A robot's forearm ends in a two-axis wrist, and this cover closes its right half, up to x = 0 where a mirrored one begins; 200 are needed a year. From the centre of the arm's flange face (z to the hand, y to its back), a post's side face lies at x = 10.5 mm with M3 threads at y = -4.5, z = 46 and 125, a 20 mm actuator stands at x = 21.5, y = 14 to 20, and a bracket of 64 x 26 mm with corners of 10 mm radius, its underside 15 mm above the wrist centre at z = 180, tilts 45° to the palm, 42° back and 16° sideways without touching. Plugs at z = 33 on the post's back and z = 85 on its front must be reached with the cover on; it takes only knocks, mostly on its open upper edge, and has to stay inside a 95 mm circle.

Only knocks load this cover, so it can be thin: PA12, sintered and painted, which needs no mould for 200 a year and allows deep bosses without draft. The wall is about 1.1 mm over the lower half and grows to 2.4 mm near the open mouth, where knocks land. The foot is 77 mm across, and the squarer section above it fits an 86 mm circle.

Two bosses reach in to the post's side, passing in front of the actuator. Each leaves a 3 mm seat under an M3 head, at the bottom of a 6.2 mm well. The upper boss flares out towards the wall and so leads knocks on the mouth into the post.

The upper edge dips to z = 175.5 between y = -13 and 15.5, where the tilted bracket comes lowest, and rises again behind it. On that rise, near y = 26, it misses the back face of the bracket by 0.9 mm when that is tilted fully back and sideways. An edge 1 mm higher would miss it by only 0.25 mm; sintering may stray by 0.3 mm and the screws leave 0.2 mm of play, so the two could touch. A window 140 mm high, 42 mm wide over both halves, opens front and back for the plugs. A fine groove runs round near the foot.

The model, in CadQuery:

```python
"""Right forearm shell. z counts from the underside of the upright hand's bracket, 195 mm above the arm's flange face."""

import math
import cadquery as cq

LINE_W = 0.5
LINE_DEPTH = 0.3
GAP = 0.3
FLOOR_Z = -195
POST_HALF = 10.5
SHELL_SCREWS = [(-4.5, -70), (-4.5, -149)]
FOREARM = [(FLOOR_Z - 1, 38.5, 38.5, 38.5, 2, 2), (-180, 38.5, 38, 38.5, 2.05, 2.1), (-150, 38.5, 33, 35.5, 2.6, 3), (-90, 38.2, 30, 34, 3.7, 3.9), (-45, 37.3, 29, 33.7, 4, 4.2), (-20, 35.7, 27.5, 33, 4, 4.4),
           (-10, 34.6, 26.5, 32.3, 4, 4.2), (0, 32, 25, 31, 4, 3.8)]  # rows of z, half width, palm side, back, fullness of both
MOUTH = [(45, -0.8), (27, -5.8, 6), (21.5, -12), (15.5, -19.5, 5), (-13, -19.5, 8), (-20, -16, 8), (-45, -22.2)]  # from the side; its dip, which clears the bracket with both axes on their stops, by 0.9 on the rise near y = 26
FOREARM_WALLS = (1.2, 1.1, 1.1, 1.1, 1.5, 2.4, 2.3, 2)  # at each row, thickest at the open mouth
FOREARM_RING = -185
SHELL_BOSSES = [[(4.4, POST_HALF), (4.4, 25), (5.5, 33.5), (21, 39)], [(4.3, POST_HALF), (4.3, 45)]]  # the upper one takes knocks on the mouth and flares into the wall
FOREARM_WINDOW = (-21, -174, 21, -34, 18)  # on the palm side and the back


def section(z, half, front, back, n_front, n_back, count):
    """The outline at height z: two superellipse halves that meet at y = 0."""
    edges = []
    for way, high, power in ((1, -front, n_front), (-1, back, n_back)):
        fine = []
        for k in range(401):
            t = k * math.pi / 400
            u = way * math.copysign(abs(math.cos(t)) ** (2 / power), math.cos(t))
            rise = abs(math.sin(t)) ** (2 / power) * (0 < k < 400)
            fine.append(cq.Vector(half * u, high * rise, z))
        run = [0]
        for a, b in zip(fine, fine[1:]):
            run.append(run[-1] + (b - a).Length)
        points, i = [fine[0]], 0
        for k in range(1, count):
            s = run[-1] * k / count
            while run[i + 1] <= s:
                i += 1
            points.append(fine[i] + (fine[i + 1] - fine[i]) * ((s - run[i]) / (run[i + 1] - run[i])))
        points.append(fine[-1])
        ways = [cq.Vector(0, -w * way * run[-1] / count, 0) for w in (1, -1)]
        edges.append(cq.Edge.makeSpline(points, tangents=ways, parameters=list(range(count + 1)), scale=False))
    return cq.Wire.assembleEdges(edges)


def even(rows, count):
    """Rows at even steps, on curves that pass through the given ones without overshoot."""
    steps = [math.hypot(b[0] - a[0], max(abs(v - u) for u, v in zip(a[1:4], b[1:4]))) for a, b in zip(rows, rows[1:])]
    rates = [[(v - u) / h for u, v in zip(a, b)] for a, b, h in zip(rows, rows[1:], steps)]
    slopes = [rates[0], *([2 * p * q / (p + q) if p * q > 0 else 0 for p, q in zip(a, b)] for a, b in zip(rates, rates[1:])), rates[-1]]
    out = []
    for i in range(count):
        s, k = i * sum(steps) / (count - 1), 0
        while k < len(steps) - 1 and s > steps[k]:
            s, k = s - steps[k], k + 1
        t, h = s / steps[k], steps[k]
        out.append([(1 + 2 * t) * (1 - t) ** 2 * a + t * (1 - t) ** 2 * h * p + t * t * (3 - 2 * t) * b + t * t * (t - 1) * h * q for a, b, p, q in zip(rows[k], rows[k + 1], slopes[k], slopes[k + 1])])
    return out


def lofted(rows, wall=0.0, count=12, points=14):
    rows = even(rows, count)
    near = [(rows[max(k - 1, 0)], rows[min(k + 1, count - 1)]) for k in range(count)]
    rows = [(r[0], *(r[i] - wall * math.hypot(1, (b[i] - a[i]) / (b[0] - a[0])) for i in (1, 2, 3)), *r[4:]) for r, (a, b) in zip(rows, near)]
    return cq.Solid.makeLoft([section(*r, points) for r in rows])


def forearm_skin(wall=0.0):
    return lofted(FOREARM, wall)


def forearm_room():
    return lofted([(z, half - wall, front - wall, back - wall, *fullness) for (z, half, front, back, *fullness), wall in zip(FOREARM, FOREARM_WALLS)])


# the block under the mouth, seen from the side
shell = (
    cq.Workplane("YZ", origin=(GAP / 2, 0, 0))
    .polyline([(-45, FLOOR_Z + GAP), (45, FLOOR_Z + GAP), *(c[:2] for c in MOUTH)])
    .close()
    .extrude(45)
)
for y, z, *r in MOUTH:
    if r:
        shell = shell.edges(cq.selectors.NearestToPointSelector((GAP / 2 + 22.5, y, z))).fillet(r[0])
shell = shell.intersect(cq.Workplane(obj=forearm_skin())).cut(cq.Workplane(obj=forearm_room()))

# window
x0, z0, x1, z1, corner = FOREARM_WINDOW
window = (
    cq.Workplane("XY", origin=((x0 + x1) / 2, 0, (z0 + z1) / 2))
    .box(x1 - x0, 90, z1 - z0)
    .edges("|Y")
    .fillet(corner)
)
shell = shell.cut(window)

# fine groove around the skin
ring = (
    cq.Workplane("XY", origin=(0, 0, FOREARM_RING))
    .box(120, 90, LINE_W)
    .cut(cq.Workplane(obj=forearm_skin(LINE_DEPTH)))
)
shell = shell.cut(ring)

# screw bosses, which end inside the wall
boss_limit = cq.Workplane(obj=forearm_skin(min(FOREARM_WALLS) / 2))
for (y, z), profile in zip(SHELL_SCREWS, SHELL_BOSSES):
    boss = (
        cq.Workplane("XY", origin=(0, y, z))
        .polyline([(profile[0][1], 0), *((x, r) for r, x in profile), (profile[-1][1], 0)])
        .close()
        .revolve(360, (0, 0, 0), (1, 0, 0))
        .intersect(boss_limit)
    )
    shell = shell.union(boss)

# screw holes, with room for the heads from outside
shell = (
    shell.copyWorkplane(cq.Workplane("YZ", origin=(45, 0, 0)))
    .pushPoints(SHELL_SCREWS)
    .cboreHole(3.4, 6.2, 45 - POST_HALF - 3, depth=45 - POST_HALF)
)

result = shell
```
